Two fans blow about 190 m³/h upward inside a refrigerator, below the rear edge of open food pans. A cover over them must keep spills off, send about 60 m³/h at the rear pans, pass the rest on to a duct at each end, and let only a trickle rise over the food. Measured down from the ceiling and forward from the back wall: the fan box is 780 mm wide, its front is at 128 mm and its top 175 mm down, with screw heads up to 169 mm. The fans' 115 mm openings in its top are centred at 66 mm, 125 mm to either side of the middle. The pans' rims reach back to 86 mm, and their bowls end 81 mm down. The ceiling is open above the pans, back to 62 mm, but for a closed strip 108 mm wide that starts 35 mm right of the middle. The end ducts continue the cover's profile and start at the fan box's sides. Acidic drips fall on it; 3,000 a year.

Acidic drips call for 304; 0.8 mm sheet, laser-cut and folded, is stiff enough once bent.

The hood stands on the fan box's front, slopes back at 30° so that spills run off forward, and then rises 80 mm in front of the back wall, behind the pans. It is 840 mm wide and laps 30 mm over each end duct. Four screws hold it.

Seventeen slots of 36 x 8 mm, 44 mm below the ceiling, lie level with the pans' bowls. Their 4,660 mm² pass 60 m³/h at about 3.6 m/s.

A 30 mm lip at the top closes the ceiling's opening behind the pans and laps 12 mm under its edge. Without it, the fans would blow across the food and draw in warm air. Five 7.6 mm holes in the lip let the trickle through: one in the middle, and two on each side, 270 and 360 mm from it. All are at least 60 mm clear of the fans' openings. Nine 6 mm holes, one every 90 mm, would have the same open area, as one of them would lie under the closed strip of ceiling between the two wells. But three of the other eight, 90 mm left and 180 mm to either side of the middle, would stand over the fans, and splashes that land on the level lip could drip into them.

The part in CadQuery (millimetres):

```python
"""Fan hood. Sheds spills clear of the fans, and leads their air against the pans; a little of it rises behind the wells.

Datum: the middle of the lower edge of the refrigerator's front frame. The back wall is at y = 640, the ceiling at z = 724.
"""

from itertools import pairwise
import cadquery as cq

THIN = 0.8
FRAME_Y = 46
CEILING_Z = 724
VENT = (36, 8)
CLEAR = 4
SHELF_D = 434
POST_H = 8
CLIP_REACH = 7
SHELF_Y = FRAME_Y + 2 * THIN + POST_H + CLIP_REACH + SHELF_D / 2
HOUSING_X = 390
HOUSING_Y = SHELF_Y + SHELF_D / 2 + CLIP_REACH + POST_H
FAN_X = 125
DUCT_Y, DUCT_Z, DUCT_SLOPE, DUCT_LAP, OUTLET_Z, OUTLET_PITCH = 560, 527, (560, 588), 30, 680, 45
DUCT_LIP, METER_D, METER_Y = 30, 7.6, 570  # the lip laps under the ceiling; its holes meter the air over the pans
METER_XS = (-360, -270, 0, 270, 360)  # clear of the fans, so that no splash drips into them
WAYS = (-1, 1)


def folded(points, t, start, end):
    """Bent sheet. The points trace one face, and the metal lies to their left; start and end lie across the plane."""
    corners = [cq.Vector(*p) for p in points]
    lefts = [cq.Vector(0, 0, 1).cross(b - a).normalized() for a, b in pairwise(corners)]
    other = [p + (a + b) * (t / (1 + a.dot(b))) for p, a, b in zip(corners, lefts[:1] + lefts, lefts + lefts[-1:])]
    turns = [a.cross(b).z > 0 for a, b in pairwise(lefts)]
    strip = (
        cq.Workplane("YZ", origin=(start, 0, 0))
        .polyline([p.toTuple()[:2] for p in corners + other[::-1]])
        .close()
        .extrude(end - start)
    )
    for p, q, left in zip(corners[1:-1], other[1:-1], turns):
        for bend, r in ((p, t + t * left), (q, t + t * (not left))):
            middle = ((start + end) / 2, bend.x, bend.y)
            strip = strip.edges("|X").edges(cq.selectors.NearestToPointSelector(middle)).fillet(r)
    return strip


DUCT_SCREWS = [(s * x, DUCT_Z + 11) for x in (FAN_X + 95, HOUSING_X + DUCT_LAP / 2) for s in WAYS]

DUCT_FACE = [(HOUSING_Y, DUCT_Z), (HOUSING_Y, DUCT_SLOPE[0]), (DUCT_Y, DUCT_SLOPE[1]), (DUCT_Y, CEILING_Z - THIN), (DUCT_Y + DUCT_LIP, CEILING_Z - THIN)]

outlets = (
    cq.Workplane("XZ", origin=(0, DUCT_Y, OUTLET_Z))
    .rarray(OUTLET_PITCH, 1, 17, 1)
    .slot2D(*VENT)
    .extrude(2, both=True)
)
meters = (
    cq.Workplane("XY", origin=(0, METER_Y, CEILING_Z))
    .pushPoints([(x, 0) for x in METER_XS])
    .circle(METER_D / 2)
    .extrude(5, both=True)
)
screws = (
    cq.Workplane("XZ", origin=(0, HOUSING_Y, 0))
    .pushPoints(DUCT_SCREWS)
    .circle(CLEAR / 2)
    .extrude(5, both=True)
)

hood = (
    folded(DUCT_FACE, THIN, -HOUSING_X - DUCT_LAP, HOUSING_X + DUCT_LAP)
    .cut(outlets)
    .cut(meters)
    .cut(screws)
)

result = hood
```
